To centre a laser beam, a 30 mm collimator lens in a slim cutting head must move ±1.5 mm in two directions across the beam without turning. Its carrier stands on a slotted ring, in a round room 55 across and 27 high above that ring. From the carrier's underside and centre: two ball-ended screws come in at −56° and −124°, z = 5, and move it along −45° and −135°. A spring pushes with 34 N from 90°, z = 10. The ring's slots take two 3 mm pins at radius 19.5, at −45° and 135°. The lens's flat upper face must lie at z = 18.5, its rim is 4 thick, and the beam needs 27 clear. Above the lens go a 2 mm sleeve, a 1 mm wave spring and a ring 4 tall, threaded M32 × 0.5. Accelerations reach 5 g. 400 are needed a year.

With both directions at their ends the carrier is 1.5·√2 = 2.1 mm off centre. A 50 mm body in a 55 mm room still clears the wall by 0.4 mm. It is 26.85 mm tall, so 0.15 mm of play lets it slide. It also lets it tilt a little: the spring pushes 5 mm above the screws, and its 34·5 = 170 N·mm outweigh the 25 N·mm or so of the carrier's own weight. The tilt ends at 0.15/47, about 0.2°. It shifts the lens, some 12 mm above the screws, by 0.04 mm, which the screws take out.

I turn it from 6061-T6, lens seat and thread in one chucking, and then mill three flats 22.5 mm from the centre. Two face −45° and −135°. The screws' ball ends slide along them, so turning one screw hardly disturbs the other direction, although the screws come in 11° off. The third flat takes the spring.

The lens lip is at z = 14.5, which puts the flat face of a 4 mm rim at 18.5. Below it the bore is a plain 27 mm.

Two reamed holes in the underside hold the pins, which engage the ring and stop rotation. Cell and lens weigh about 0.1 kg, so 5 g asks for about 5 N of the spring's 34 N.

CAD program (CadQuery, mm):

```python
"""Small centring cell."""

import math
import cadquery as cq

POINT = 0.6  # height of a 118 degree drill point over its radius
LEAD_IN = 0.3


def polar(radius, *angles):
    return [(radius * math.cos(math.radians(a)), radius * math.sin(math.radians(a))) for a in angles]


def spin(outline):
    """A turned body from corners (radius, z)."""
    return cq.Workplane("XZ").polyline(outline).close().revolve(360, (0, 0, 0), (0, 1, 0))


SMALL = 30
LIP = 2
RIM = 4

CROSS_PIN = 3
CELL_PLAY = 0.15
CELL_ROOM, LENS_LIFT = 27, 12.5  # height of a centring cell's room, and how far its lens seat is raised

lens = SMALL

cell_radius = lens / 2 + 10
cell_flat = lens / 2 + 7.5
high = CELL_ROOM - CELL_PLAY

# The inside of the cell, from its mouth down to its lip: thread, relief, seat, aperture
thread = (lens + 2) / 2
seat = LENS_LIFT + LIP
relief = seat + RIM + 1.5
cell = spin([
    (lens / 2 - 1.5, 0),
    (cell_radius - 0.5, 0),
    (cell_radius, 0.5),
    (cell_radius, high - 0.5),
    (cell_radius - 0.5, high),
    (thread + 0.3, high),
    (thread, high - 0.3),
    (thread, relief + 1.3),
    (thread + 0.1, relief + 1.3),
    (thread + 0.1, relief),
    (lens / 2 + 0.05, relief),
    (lens / 2 + 0.05, seat),
    (lens / 2 - 1.5, seat),
])

# a flat for each screw, and one for the spring
flat = (
    cq.Workplane("XY")
    .box(cell_radius, 4 * cell_radius, high, centered=(False, True, False))
    .translate((cell_flat, 0, 0))
)
for angle in (-45, -135, 90):
    cell = cell.cut(flat.rotate((0, 0, 0), (0, 0, 1), angle))

# Reamed holes for the cross pins, each with its pilot hole
reamed, pilot = (CROSS_PIN - 0.02) / 2, (CROSS_PIN - 0.2) / 2
pin_hole = spin([
    (0, 0),
    (reamed + LEAD_IN, 0),
    (reamed, LEAD_IN),
    (reamed, 5.5),
    (pilot, 5.5),
    (pilot, 6.1),
    (0, 6.1 + POINT * pilot),
])
for x, y in polar(lens / 2 + 4.5, -45, 135):
    cell = cell.cut(pin_hole.translate((x, y, 0)))

result = cell
```
